This is the side of a wardrobe's lower drawer box, two to a box, and one piece should do for left and right. The box is 455 long. Take mid-length, the lower edge and the inner face as datums.

The box's two end boards are 15 thick and finish flush with your ends. Each has a tongue along its whole height, 8 thick and 5.8 long, flush with its inside face. A 6 mm bottom lies with its underside at 10 and reaches 4.75 past your inner face.

Outside runs a bought drawer slide, 450 × 35, centred at height 133. Its three 3.5 mm screws, at 0 and ±190, go 11 into the wood. The drawer holds 100 N and weighs 7 kg itself. There's 38 free above height 266, where the side runs out under the upper drawer's front. Clothes touch the inside. Boards come up to 200 wide. 200 a year.

To serve both hands, the side has to look the same from either end. With the slide centred at 133, I make it 266 high, so the screws lie at mid-height, and everything else mirrors about mid-length.

It is teak, 15 thick. The slide screws need pilot holes 12 deep, and those stop 3 short of the inner face. Near each end a dado 8.2 wide and 6 deep takes the end board's tongue, with 6.9 of wood left beyond it. The bottom's groove is 6.2 wide and 5 deep and ends inside the dados, so it doesn't show at the ends.

Full, the drawer hangs about 85 N on each side, or 28 N a screw when shut.

Being taller than 200, the side is glued up from two boards. It is sawn, routed and drilled in a jig, with eased edges, and left bare so that no oil gets on the clothes.

The model, in CadQuery:

```python
"""Lower drawer side."""

import cadquery as cq

EASE = 1.5
FIT = 0.2
THIN_T = 6
SLIDE_SCREW_D = 3.5
SLIDE_SCREW_L = 13
PILOT = {4: 2.8, 3.5: 2.5, 3: 2.1}
PLINTH_H = 95
FLOOR_T = 25
DECK = PLINTH_H + FLOOR_T
CAP_Z = 640
CAP_T = 18
FINGER_GAP = 18
UPPER_H = 173
CAP_GAP = 3
FLOOR_GAP = 12
BOX_L, BOX_T, BOX_Z, BOX_DROP, BOTTOM_Z, BOTTOM_IN = 455, 15, 10, 20, 10, 5
JOINT_TONGUE = 8
DADO = 6
SLIDE_WEB = 2
SLIDE_SCREWS = (-190, 0, 190)
DRAWER_Z = (DECK + FLOOR_GAP, CAP_Z - CAP_T - CAP_GAP - UPPER_H)
FRONT_H = (DRAWER_Z[1] - FINGER_GAP - DRAWER_Z[0], UPPER_H)
BOX_H = [height - BOX_Z - BOX_DROP for height in FRONT_H]

upper = False

height = BOX_H[upper]
dado_spacing = BOX_L - 2 * BOX_T + JOINT_TONGUE
dados = (-dado_spacing / 2, dado_spacing / 2)

# A planed board, with its four long edges eased.
side = (
    cq.Workplane("XY")
    .box(BOX_T, BOX_L, height, centered=(False, True, False))
    .edges("|Y")
    .fillet(EASE)
)

dado_grooves = (
    cq.Workplane("XY")
    .pushPoints([(DADO / 2, y) for y in dados])
    .rect(DADO, JOINT_TONGUE + FIT)
    .extrude(height)
)
bottom_groove = (
    cq.Workplane("XY", origin=(0, 0, BOTTOM_Z + THIN_T / 2))
    .box(BOTTOM_IN, dado_spacing, THIN_T + FIT, centered=(False, True, True))
)
side = side.cut(dado_grooves).cut(bottom_groove)

side = (
    side.copyWorkplane(cq.Workplane("YZ", origin=(BOX_T, 0, height / 2)))
    .pushPoints([(y, 0) for y in SLIDE_SCREWS])
    .hole(PILOT[SLIDE_SCREW_D], SLIDE_SCREW_L - SLIDE_WEB + 1)
)

result = side
```
